Design the body of a small air-driven rotary actuator. Datum: upright shaft axis; heights from the underside.

- Faces: top at 34.8, rear 31.75 behind the axis.
- Shaft line: pressed rear bush 15.88 × 9.53 from 1.12; pinion 20.8 across, up to 24.15; front bush 22.21 from 24.35 through the top, locked by a #8-32 screw from the front, 6.5 left, height 30.4.
- Rack line: crosswise, 13.2 behind, height 17.4. Saddle 19.01 × 25.4, centred, with a 3 mm roll pin from the rear; rack 12.66.
- Cylinders: 25 mm flares seat 20.15 each side; three #6-32 screws on a 30 circle, one rearward, two 64 degrees off forward.
- Frame: #10 socket screws 31.75 apart across the shaft, heads sunk from either face; two #10-24 rear holes at rack height ±12.7.

Each cylinder pulls 294 N. The shaft takes 1112 N sideways at height 48.25. Keep it light. 3,000 yearly.

Holes enter from all six sides, so a casting would save little cutting. I mill it from 6061 bar and anodise it.

The shaft bore steps down from the top: 22.25 for the front bush, 21.2 round the pinion, 15.88 for the rear bush, then a 13 hole to knock that bush out. Both bushes rest on shoulders.

The rack bore is 19.05 from one end and stops 33.25 in. The saddle seats on that shoulder, centred on the shaft, and a 16 hole carries on for the rack. Recesses 25.1 across and 0.4 deep centre the flares, which puts the end faces 41.1 apart.

Counterbores 5 deep sink the 4.83 screw heads. They leave 0.58 of wall at the end faces and 0.65 beside the front bush. These walls are thin, but the screws clamp below them and the bush also bears on 5.45 of bore below the counterbores, where the wall is 2.2. If that stretch bore the shaft's side load alone, levered about the middle of the rear bush, it would take 1112 × 42.4 / 21.2, about 2.2 kN. Over 22.25 × 5.45 that is 18 MPa, which 6061 bears easily. The forward flange threads clear the counterbores by 0.77.

The part in OpenSCAD (millimetres):

```openscad
/* Block. */

$fn = 96;
eps = 0.01;

INCH = 25.4;
UNC_6 = [3.5, INCH / 32, 2.7];  // #6-32, flange screws
UNC_8 = [4.17, INCH / 32, 3.45];  // #8-32, bearing set screw
UNC_10 = [4.83, INCH / 24, 3.8];  // #10-24, mounting holes
DRILL_POINT = 140;
LEAD_IN = 0.3;
BLOCK_X = 41.1;
BLOCK_Y = 46;
BLOCK_Z = 34.8;
BACK_Y = 31.75;
FRONT_Y = BACK_Y - BLOCK_Y;
TUBE_Y = 13.2;
TUBE_Z = BLOCK_Z / 2;
EDGE_BREAK = 0.2;
MOUNT_PITCH = 31.75;  // for #10 socket head cap screws, ASME B18.3
MOUNT_D = 5.1;
MOUNT_CBORE_D = 8.2;
MOUNT_CBORE_DEPTH = 5;  // sinks their 4.83 high heads
FOOT_PITCH = 25.4;  // #10-24 holes in the back face
FOOT_THREAD = 9.7;
FOOT_DEPTH = 11.5;
SET_SCREW_X = -6.5;
SET_SCREW_Z = 30.4;
CAVITY_D = 21.2;  // room for the pinion
CAVITY_Z = 10.2;
KNOCK_OUT_D = 13;  // hole under the rear bush
RACK_WAY_D = 16;
FLARE_SEAT_D = 25.1;  // centres the main tube
FLARE_SEAT_DEPTH = 0.4;
FLANGE_THREAD = 8;
FLANGE_HOLE_DEPTH = 9.3;
PINION_W = 9.5;
HUB_L = 2;
PINION_L = PINION_W + HUB_L;
PINION_Z = TUBE_Z - PINION_W / 2;
REAR_BUSH_SEAT = 15.88;
REAR_BUSH_L = 9.53;
COLLAR_T = 2;
COLLAR_Z = PINION_Z - COLLAR_T;
REAR_BUSH_Z = COLLAR_Z - REAR_BUSH_L;
PILOT_BORE = 22.25;
END_FLOAT = 0.2;
FRONT_BUSH_Z = PINION_Z + PINION_L + END_FLOAT;
BORE = 19.05;  // 3/4 inch
SUPPORT_L = 25.4;
ROLL_PIN_D = 3;
PIN_MOUTH_D = 3.8;
BOLT_CIRCLE = 30;
FRONT_BOLT = 64;  // degrees from the front; the front pair clears the counterbores
BACK_BOLT = 180;
RIGHT = 1;
LEFT = -1;
SIDES = [RIGHT, LEFT];
BOLT_SPOTS = [for (a = [FRONT_BOLT, BACK_BOLT, -FRONT_BOLT]) BOLT_CIRCLE / 2 * [cos(a), sin(a)]];

// A frame across the tube axis: its z points outward, its x toward the front.
module station(side, x)
    translate([side * x, TUBE_Y, TUBE_Z])
        rotate([0, side * 90, 0])
            rotate([0, 0, -90])
                children();

// A frame on the back face: its z points outward, its x up.
module back()
    translate([0, BACK_Y, TUBE_Z])
        rotate([-90, -90, 0])
            children();

function point_length(d) = d / 2 / tan(DRILL_POINT / 2);

// The room of a blind hole, mouth on z = 0, down -z, with its thread at the major diameter.
module drilled(d, depth, thread_d, thread_depth)
    rotate_extrude()
        polygon([
            [0, eps],
            [0, -depth - point_length(d)],
            [d / 2, -depth],
            [d / 2, -thread_depth],
            [thread_d / 2, -thread_depth],
            [thread_d / 2, eps]
        ]);

// A box with all its edges chamfered, centred in x and y.
module chamfered_box(size, c)
    translate([0, 0, size[2] / 2])
        hull() {
            cube(size - [0, 2 * c, 2 * c], center = true);
            cube(size - [2 * c, 0, 2 * c], center = true);
            cube(size - [2 * c, 2 * c, 0], center = true);
        }

// Shaft bore: front bush, pinion, rear bush
module shaft_bore()
    rotate_extrude()
        polygon([
            [0, -eps],
            [KNOCK_OUT_D / 2, -eps],
            [KNOCK_OUT_D / 2, REAR_BUSH_Z],
            [REAR_BUSH_SEAT / 2, REAR_BUSH_Z],
            [REAR_BUSH_SEAT / 2, CAVITY_Z - LEAD_IN],
            [REAR_BUSH_SEAT / 2 + LEAD_IN, CAVITY_Z],
            [CAVITY_D / 2, CAVITY_Z],
            [CAVITY_D / 2, FRONT_BUSH_Z],
            [PILOT_BORE / 2, FRONT_BUSH_Z],
            [PILOT_BORE / 2, BLOCK_Z - LEAD_IN],
            [PILOT_BORE / 2 + LEAD_IN, BLOCK_Z],
            [PILOT_BORE / 2 + LEAD_IN, BLOCK_Z + eps],
            [0, BLOCK_Z + eps]
        ]);

// Rack bore, with a shoulder for the support
module rack_bore() {
    shoulder = -(BLOCK_X + SUPPORT_L) / 2;
    rotate_extrude()
        polygon([
            [0, -BLOCK_X - eps],
            [RACK_WAY_D / 2, -BLOCK_X - eps],
            [RACK_WAY_D / 2, shoulder],
            [BORE / 2, shoulder],
            [BORE / 2, -FLARE_SEAT_DEPTH - LEAD_IN],
            [BORE / 2 + LEAD_IN, -FLARE_SEAT_DEPTH],
            [BORE / 2 + LEAD_IN, eps],
            [0, eps]
        ]);
}

// Pin of the rack support
module pin_hole()
    rotate_extrude()
        polygon([
            [0, TUBE_Y - BACK_Y],
            [ROLL_PIN_D / 2, TUBE_Y - BACK_Y],
            [ROLL_PIN_D / 2, -(PIN_MOUTH_D - ROLL_PIN_D) / 2],
            [PIN_MOUTH_D / 2 + eps, eps],
            [0, eps]
        ]);

module mounting_hole() {
    translate([0, 0, -eps])
        cylinder(d = MOUNT_D, h = BLOCK_Z + 2 * eps);
    for (z = [-eps, BLOCK_Z - MOUNT_CBORE_DEPTH])
        translate([0, 0, z])
            cylinder(d = MOUNT_CBORE_D, h = MOUNT_CBORE_DEPTH + eps);
}

difference() {
    translate([0, FRONT_Y + BLOCK_Y / 2, 0])
        chamfered_box([BLOCK_X, BLOCK_Y, BLOCK_Z], EDGE_BREAK);

    shaft_bore();

    station(RIGHT, BLOCK_X / 2)
        rack_bore();
    for (side = SIDES)
        station(side, BLOCK_X / 2) {
            translate([0, 0, -FLARE_SEAT_DEPTH])
                cylinder(d = FLARE_SEAT_D, h = FLARE_SEAT_DEPTH + eps);
            for (spot = BOLT_SPOTS)
                translate([spot[0], spot[1], 0])
                    drilled(UNC_6[2], FLANGE_HOLE_DEPTH, UNC_6[0], FLANGE_THREAD);
        }

    back()
        pin_hole();

    // Mounting holes
    for (side = SIDES) {
        translate([side * MOUNT_PITCH / 2, 0, 0])
            mounting_hole();
        back()
            translate([side * FOOT_PITCH / 2, 0, 0])
                drilled(UNC_10[2], FOOT_DEPTH, UNC_10[0], FOOT_THREAD);
    }

    // Set screw of the front bush
    translate([SET_SCREW_X, 0, SET_SCREW_Z])
        rotate([90, 0, 0])
            cylinder(d = UNC_8[0], h = -FRONT_Y + eps);
}
```
